One jaw of a grab is kept in step with the other by a link pinned below its pivot. This lever holds one end of the link's pin and one end of a pivot pin.

From the pivot axis with the jaw open, outward then up:

- pivot pin, 50 mm, at 0, 0, and link pin, 40 mm, at 47, -65; up to 77 kN from the first and 70 kN from the second;
- the jaw's cross tube, 90 mm across, at 107, 56, and a 15 mm web whose middle plane falls outward from the tube's axis at 33.5 degrees;
- another 40 mm pin is pushed in sideways past this lever at -60, 54 and must go by freely;
- after 114 degrees of closing the lever stops against the 12 mm thick end of a frame plate, centred at -88, -136 and tilted 7 degrees from plumb, with about 45 kN.

Room along the pins is 19.5 mm including running gaps. Dirty outdoor work. Make 150 a year.

Nothing is pinned to this lever above the pivot, and another pin has to pass there. So the plate stays low: a 45 mm radius round the pivot, then a straight edge up to the tube. The passing pin clears it by about 16 mm.

Below, a lobe of 40 mm radius leaves 20 mm of metal round the link's pin. At 70 kN that seat carries 125 MPa on the 14 mm between its lead-ins, so I choose 450 HB plate, 15 mm thick, and let the pin sit directly in it.

The lever wraps about 160 degrees of the tube and runs 50 mm along the web, giving close to 180 mm of seam on each face. Its heel is flat, 32 mm long, and angled to meet the frame plate's end squarely at 114 degrees.

Plasma cutting gives the outline. The two pin holes are bored after the jaw is welded, in line with their partners.

The part in CadQuery (millimetres):

```python
"""Low lever."""

import math
import cadquery as cq

PIVOT_X, PIVOT_Z = 315, 540
CRANK = (-60, 54)                       # cylinder pin, on both jaws
LOW_CRANK = (47, -65)                   # timing link pin on the narrow jaw
TUBE_AT = (107, 56)
SHUT = 116.5                            # the wide jaw's turn to its stop; the tips meet at 66 and the shut jaws leave a circle of 88
FIT_UP = 0.2                            # gap between cut plates that are welded
SEAT_LEAD = 0.5
PLATE = 12
WEB_T = 15
ARCH_R, ARCH_Z = 1850, 404              # the frame's hollow underside
BELLY_X, BELLY_RISE = 226, 8            # the belly plate's ends are the jaws' closing stops
TUBE_D = 90
WEB_SLOPE = 33.5                        # the webs lie along the back of the tines
LEVER_T = 15
LOW_LEVER_TOP = [(95, 88, 0)]
LEVER_NOSE, LOW_LOBE = (0, 0, 45), (*LOW_CRANK, 40)
LEVER_TAIL, HEEL_PAST = 95, 10          # a lever wraps under the tube and runs on along the web; its heel is wider than the stop
MAIN_D = 50
LINK_D = 40
BASE_PIN = (PIVOT_X + CRANK[0], PIVOT_Z + CRANK[1])
LINK_PIN = (-PIVOT_X - LOW_CRANK[0], PIVOT_Z + LOW_CRANK[1])
LINK_L = math.dist(BASE_PIN, LINK_PIN)


def outline(rows):
    """The closed wire around a row of circles, joined by their tangents."""
    ways = [math.atan2(b[1] - a[1], b[0] - a[0]) - math.asin((b[2] - a[2]) / math.dist(a[:2], b[:2])) for a, b in zip(rows, rows[1:] + rows[:1])]
    on = lambda row, way: (row[0] + row[2] * math.sin(way), row[1] - row[2] * math.cos(way))
    profile = cq.Workplane("XY").moveTo(*on(rows[0], ways[-1]))
    for k, row in enumerate(rows):
        before, after = ways[k - 1], ways[k]
        if k:
            profile = profile.lineTo(*on(row, before))
        if row[2]:
            turn = (after - before) % math.tau if row[2] > 0 else -((before - after) % math.tau)
            profile = profile.threePointArc(on(row, before + turn / 2), on(row, after))
    return profile.close()


def plate(rows, thickness, holes=(), bores=()):
    """A cut plate about z = 0. holes and bores are (x, y, diameter); bores have a lead-in on both sides."""
    profile = outline(rows)
    for x, y, d in bores:
        profile = profile.moveTo(x, y).circle(d / 2)
    piece = profile.extrude(thickness / 2, both=True)
    if bores:
        radii = [d / 2 for _, _, d in bores]
        piece = (
            piece.edges("%CIRCLE")
            .filter(lambda e: any(abs(e.radius() - r) < 1e-3 for r in radii))
            .chamfer(SEAT_LEAD)
        )
    for x, y, d in holes:
        piece = piece.cut(cq.Workplane("XY").moveTo(x, y).circle(d / 2).extrude(thickness, both=True))
    return piece


WIDE, NARROW = 1, -1


def spun(at, angle):
    """A point of a jaw plate when the jaw has shut by an angle."""
    c, s = math.cos(math.radians(angle)), math.sin(math.radians(angle))
    return (at[0] * c + at[1] * s, at[1] * c - at[0] * s)


def swung(jaw, at, angle):
    """The same in the product, as (x, z)."""
    x, y = spun(at, angle)
    return (jaw * (PIVOT_X + x), PIVOT_Z + y)


def zero_of(rising, low=90, high=120):
    while high - low > 1e-6:
        half = (low + high) / 2
        low, high = (half, high) if rising(half) < 0 else (low, half)
    return low


SHUT_BASE_PIN = swung(WIDE, CRANK, SHUT)
NARROW_SHUT = zero_of(lambda angle: LINK_L - math.dist(SHUT_BASE_PIN, swung(NARROW, LOW_CRANK, angle)))
BELLY_R = ARCH_R + BELLY_RISE
BELLY_ANGLE = 2 * math.degrees(math.asin(BELLY_X / BELLY_R))
SADDLE = (*TUBE_AT, TUBE_D + 2 * FIT_UP)
PIVOT_BORE = (0, 0, MAIN_D)
LOW_BORE = (*LOW_CRANK, LINK_D)
rows = [*LOW_LEVER_TOP, LEVER_NOSE, LOW_LOBE]
shut = NARROW_SHUT
bores = [PIVOT_BORE, LOW_BORE]

end = math.radians(BELLY_ANGLE / 2)
heel = [spun((r * math.sin(end) - PIVOT_X, ARCH_Z - ARCH_R + r * math.cos(end) - PIVOT_Z), -shut) for r in (BELLY_R + PLATE + HEEL_PAST, BELLY_R - HEEL_PAST)]
tail = [spun((along, -WEB_T / 2), WEB_SLOPE) for along in (LEVER_TAIL, TUBE_D / 4)]

result = plate([*rows, *[(x, y, 0) for x, y in heel], *[(TUBE_AT[0] + x, TUBE_AT[1] + y, 0) for x, y in tail]], LEVER_T, [SADDLE], bores)
```
